Wanted: a handle that lifts a full powder hopper out of its machine, 15 N in all, and folds away under the lid. It also keeps the loose finger guard in place, and must come out by hand for washing.

Datum: the middle of the pivot axis, which runs along y. Each long wall has a 3 mm hole on that axis, running from y 24.1 inside to y 28.3 outside. The next hopper's space begins at y 29. Elsewhere the walls' inner faces are at y ±26.5. The end walls are at x +82 and −74. The guard's top lies 1.5 mm below the axis, the lid's underside 11.5 above and the hopper's rim 17.5 above. Fingers need about 50 mm over the rim when it stands up.

Salt, daily washing. 3,000 a year.

Taking it out by hand means squeezing the ends out of their holes, so the handle is a spring: 2.5 mm wire of 301, bent to a U with its ends turned outward. The tips reach y 28.6, through the holes and short of the next hopper.

To free them, each leg moves in by 4.5 mm. With legs 78 mm long that is about 270 MPa, which soft wire would not spring back from.

The legs stand at y 25.2 and reach 78 mm. Upright, the handle rises about 60 mm over the rim. Flat, it ends 3 mm short of the end wall. Near the pivot the wire runs inward before it turns out, which leaves room for a 5 mm bend and a straight end in the hole. Beside those ends, the bends pass 0.25 mm over the guard and hold it down in either position.

The model, in build123d:

```python
"""Hopper bail. The hopper's handle, over its centre of mass. Its ends hold the guard down, and come out when the legs are squeezed."""

from math import radians, tan
from build123d import *

WIRE = 2.5
BAIL_L = 78
BAIL_Y = 25.2
BAIL_TIP = 28.6
BAIL_SPLAY = 40
BAIL_R = 5


def bail_route():
    knee = BAIL_TIP - 2 * WIRE - BAIL_R * tan(radians(45 + BAIL_SPLAY / 2))
    half = [(0, BAIL_TIP), (0, knee), ((BAIL_Y - knee) / tan(radians(BAIL_SPLAY)), BAIL_Y), (BAIL_L, BAIL_Y)]
    return half + [(x, -y) for x, y in reversed(half)]


route = bail_route()
r = BAIL_R

with BuildPart() as wire:
    with BuildLine() as line:
        FilletPolyline(*route, radius=r)
    with BuildSketch(Plane(route[0], z_dir=Vector(route[1]) - Vector(route[0]))):
        Circle(WIRE / 2)
    sweep(path=line.wire())

result = wire.part
```
